- Heats the nozzle of a 3D printer to 250 °C and reports its temperature. Datum: nozzle tip and axis, z up.
- Nozzle: M6, screwed in from below; its hexagon ends at z = 5, its thread at z = 12.
- Heat break: M6, screwed in from above, from z = 12 to 17. The two must seal end against end.
- Heater cartridge: 6 × 20, 40 W. Sensor cartridge: 3 × 15. Both have leads at one end, on the left, and both must be replaceable.
- A plastic air duct stands at y = -15, and plastic lies beyond x = -16 from z = 15 up; the cartridges draw out to the left under it. Keep 4 away from both.
- The cooling sink starts at z = 19.
- It rides on a fast-moving head, so it should be light.
- 30,000 a year.

Sealing comes first. The block runs from z = 5.5 to 17, so the hexagon stays 0.5 short of it. Tightening the nozzle therefore closes it on the heat break, not on the block.

The cartridges lie crosswise on either side of the M6 thread, about 1 mm of metal away, so heat and reading are both close to the melt. That makes the block 16 × 23 × 11.5. It weighs about 9 g, and 40 W warms the metal alone by 230 K in roughly 45 s.

The heater must touch all round or it burns out. A 1 mm slit runs from its bore to the edge, and an M3 screw closes it. The sensor needs only a set screw from below.

Aluminium 6061 conducts well and is light. The block is sawn from flat bar of its own section; then come only straight holes, threads and one slit.

The part in CadQuery (millimetres):

```python
"""Heater block. Its origin is on the nozzle's axis at the block's underside, which is z = 5.5 from the nozzle's tip."""

import cadquery as cq

M3 = 3
M3_CLEAR = 3.4
BLOCK_H = 11.5
BLOCK_W = 16
BLOCK_Y = (-8, 15)
HEATER_Y = 7
HEATER_Z = 4
HEATER_D = 6
SLIT = 1
CLAMP_Y = 12.4
SENSOR_Y = -5.5
SENSOR_Z = 5
SENSOR_D = 3
SENSOR_SCREW_X = 5
SENSOR_TAP = 6.2

underside = cq.Workplane("XY")
side = cq.Workplane("YZ", origin=(-BLOCK_W / 2, 0, 0))

heater = (
    cq.Workplane("XY", origin=(0, BLOCK_Y[0], 0))
    .box(BLOCK_W, BLOCK_Y[1] - BLOCK_Y[0], BLOCK_H, centered=(True, False, False))
    .copyWorkplane(underside)
    .circle(6 / 2)  # M6 for nozzle and heat break
    .cutBlind(BLOCK_H)
    .copyWorkplane(side)
    .moveTo(HEATER_Y, HEATER_Z)
    .circle(HEATER_D / 2)
    .cutBlind(BLOCK_W)
    .moveTo(SENSOR_Y, SENSOR_Z)
    .circle((SENSOR_D + 0.1) / 2)
    .cutBlind(BLOCK_W)
    .moveTo((HEATER_Y + BLOCK_Y[1]) / 2, HEATER_Z)
    .rect(BLOCK_Y[1] - HEATER_Y, SLIT)
    .cutBlind(BLOCK_W)
    .copyWorkplane(underside)
    .moveTo(0, CLAMP_Y)
    .circle(M3 / 2)
    .cutBlind(BLOCK_H)
    .moveTo(0, CLAMP_Y)
    .circle((M3_CLEAR - 0.2) / 2)
    .cutBlind(HEATER_Z)
    .moveTo(SENSOR_SCREW_X, SENSOR_Y)
    .circle(M3 / 2)
    .cutBlind(SENSOR_TAP)
    .moveTo(SENSOR_SCREW_X, SENSOR_Y)
    .circle(2.5 / 2)
    .cutBlind(SENSOR_TAP + 1)
)

result = heater
```
